The elbow of a robot arm turns on this shaft. It takes torque from a bronze worm wheel in the middle to two fork plates outside: 65 Nm steady and 100 Nm at peak, shared by the plates.

From the mid-plane, each way: the wheel's hub has a 20 mm bore and reaches 10 mm, with room for keys 6 mm wide. A 20 x 32 x 7 mm ball bearing follows, from 10 to 17 mm, then a seal collar of 20.04 mm bore up to 20.5 mm. The fork plate fills 20.5 to 25.5 mm and has a hexagonal hole, 17 mm across flats. Each plate must be clamped inward against its collar and come off for service.

The middle runs in grease; the ends see rain. 120 a year.

Torque has to enter through the hub and leave through two hexagons, on a shaft that also carries bearings. I turn it from 42CrMo4 and zinc plate only the wet hexagons. The body is masked and greased instead: 8 µm of zinc would make it 0.016 mm thicker, too tight for the bearings.

The body is 20.005 mm, a light press fit in the bearings. Two keyseats 18 mm long lie opposite each other. One key alone would press the bronze with 100 Nm / 10 mm / (12 x 2.5 mm) = 333 MPa, which is beyond its yield; two halve that. Between the keyseats 13 mm of steel remain. Even a 13 mm round core would see only 116 MPa at 50 Nm a side.

The ends are milled to hexagons of 16.96 mm, which fit inside the turned diameter. Body and hexagons each stop 0.2 mm short of the plate's faces, so an M6 screw and washer at each end clamp plate, collar and bearing, not the shaft's own shoulder.

The model, in build123d:

```python
"""Fork shaft. The elbow's."""

import math
from collections import namedtuple
from build123d import *

PITCH = {2.5: 0.45, 3: 0.5, 4: 0.7, 5: 0.8, 6: 1, 8: 1.25, 12: 1.5}


class Bearing(namedtuple("Bearing", "bore outside width ring")):  # ring: across the inner ring
    seat = property(lambda race: race.outside - 0.02)  # N7
    journal = property(lambda race: race.bore + 0.005)  # k5


BEARINGS = {
    "7001": Bearing(12, 28, 8, 17.1), "7201": Bearing(12, 32, 10, 18.5), "7805": Bearing(25, 37, 7, 28.8), "6901": Bearing(12, 24, 6, 15.8),
    "6902": Bearing(15, 28, 7, 19), "6804": Bearing(20, 32, 7, 23.8),
    "6805": Bearing(25, 37, 7, 28.8), "6806": Bearing(30, 42, 7, 33.8), "12008": Bearing(120, 136, 8, 127),
}
KEYS = {9: (3, 3, 1.8), 10: (3, 3, 1.8), 14: (5, 5, 3), 17: (5, 5, 3), 20: (6, 6, 3.5), 25: (8, 7, 4)}  # DIN 6885: width, height, depth in the shaft
LEAD_IN, SLIP, KEY_GRIP = 0.5, 0.04, 0.02
SHIM_T = 1
TUBE = 40
SPIGOT_SCREW_Y = 13
CAP_FLANGE = 3
CAP_GROOVE = (1.2, 2)
SEAL_LIP = 3
GUTTER = 4


class Worm(namedtuple("Worm", "name module d half span end bearing plate holes screw")):  # span: from its middle to each bearing
    lead = property(lambda w: math.pi * w.module)
    tip = property(lambda w: w.d / 2 + w.module)
    root = property(lambda w: w.d / 2 - 1.2 * w.module)
    race = property(lambda w: BEARINGS[w.bearing])
    back = property(lambda w: -w.span - w.race.width - SHIM_T)  # the face of the thrust plate


class Gearbox(namedtuple("Gearbox", "worm teeth width radius half face rows bearing hexagon hub")):  # face: the motor's; rows: of screws and pins
    pitch = property(lambda g: g.worm.module * g.teeth / 2)
    centres = property(lambda g: g.pitch + g.worm.d / 2)
    rim = property(lambda g: g.pitch + 1.5 * g.worm.module)
    cavity = property(lambda g: g.rim + 1)
    race = property(lambda g: BEARINGS[g.bearing])
    outer = property(lambda g: g.half - SEAL_LIP)  # the bearings' outer faces
    inner = property(lambda g: g.outer - g.race.width)
    mouth = property(lambda g: g.race.bore + 7)  # the bore that a collar's O-ring runs in
    track = property(lambda g: g.race.outside / 2 + 5.25)  # the middle of the encoder's magnetic track, and of its read head
    lead_z = property(lambda g: -g.inner - GUTTER / 2)
    seal_z = property(lambda g: g.half - CAP_FLANGE - CAP_GROOVE[1] / 2)
    cap_screws = property(lambda g: [polar(g.cavity + 3.5, a) for a in (0, 60, 120, 180)])
    screws = property(lambda g: list(zip(g.rows, (SPIGOT_SCREW_Y, -SPIGOT_SCREW_Y))))  # from the tube's middle
    pins = property(lambda g: [(x, -y) for x, y in g.screws])


WORM = Worm("Worm", 2, 22.4, 15, 25, 52, "7001", (34, 35), (12.5, 12.5), 3)  # DIN 3976
SMALL_BOX = Gearbox(WORM, 24, 16, 37, TUBE / 2, 74, (50, 61), "6804", 17, 30)  # wrist and tail
ELBOW_BOX = Gearbox(WORM, 30, 16, 43, TUBE / 2, 78, (52, 66), "6804", 17, 30)
PLATE_T = 5
PLATE_Z = SMALL_BOX.half + 0.5
BELOW = (Align.CENTER, Align.CENTER, Align.MAX)


def polar(radius, angle):
    return radius * math.cos(math.radians(angle)), radius * math.sin(math.radians(angle))


def on_face(way, level, spots=((0, 0),)):
    """Places on the face that looks along an axis; each spot gives the two other coordinates, in their order."""
    k = [abs(c) for c in way].index(1)
    return [Location(Plane((*spot[:k], level, *spot[k:]), z_dir=way)) for spot in spots]


def half_section(*corners):
    """The face that revolves about Z, through (radius, z); a third number chamfers that corner."""
    points = []
    for k, corner in enumerate(corners):
        here = Vector(corner[0], 0, corner[1])
        beside = [Vector(c[0], 0, c[1]) for c in (corners[k - 1], corners[(k + 1) % len(corners)])]
        points += [here + (p - here).normalized() * corner[2] for p in beside] if corner[2:] else [here]
    return Face(Wire.make_polygon(points))


def drill(places, d, depth):
    with Locations(*places):
        Cylinder(d / 2, depth, align=BELOW, mode=Mode.SUBTRACT)


def tap(places, d, depth):
    """A blind thread, drilled two pitches deeper."""
    drill(places, d, depth)
    drill(places, round(d - PITCH[d], 1), depth + 2 * PITCH[d])


def break_edges(axis, size, ends=(0, -1)):
    """Chamfers the outline of the part's end faces along that axis."""
    groups = faces().filter_by(axis).group_by(axis)
    chamfer([edge for k in ends for face in groups[k] for edge in face.outer_wire().edges()], size)


def keyseat(d, z, length, side=1):
    width, _, depth = KEYS[d]
    with BuildSketch(Plane.YZ.offset(side * (d / 2 - depth))) as slot:
        with Locations((0, z)):
            SlotOverall(length + 0.1, width - KEY_GRIP, rotation=90)
    extrude(slot.sketch, amount=side * d, mode=Mode.SUBTRACT)


def hexagon(flats, **how):
    RegularPolygon(flats / 2, 6, major_radius=False, **how)


def key_length(g):
    return round(2 * g.inner - 2)


g = ELBOW_BOX
lower = (PLATE_Z, PLATE_T)
upper = (PLATE_Z, PLATE_T)

with BuildPart() as shaft:
    z0, z1, r = 0.2 - lower[0], upper[0] - 0.2, g.race.journal / 2
    revolve(half_section((0, z0), (r, z0, 0.15), (r, z1, 0.15), (0, z1)))
    for s, (start, thickness) in ((-1, lower), (1, upper)):
        if thickness:
            with BuildSketch(Plane.XY.offset(s * (start - 0.2))):
                hexagon(g.hexagon - SLIP, rotation=90)
            extrude(amount=s * thickness)
            break_edges(Axis.Z, LEAD_IN, [-1 if s > 0 else 0])
        tap(on_face((0, 0, s), s * (start - 0.2 + thickness)), 6, 10)
        keyseat(g.race.bore, 0, key_length(g), s)

result = shaft.part
```
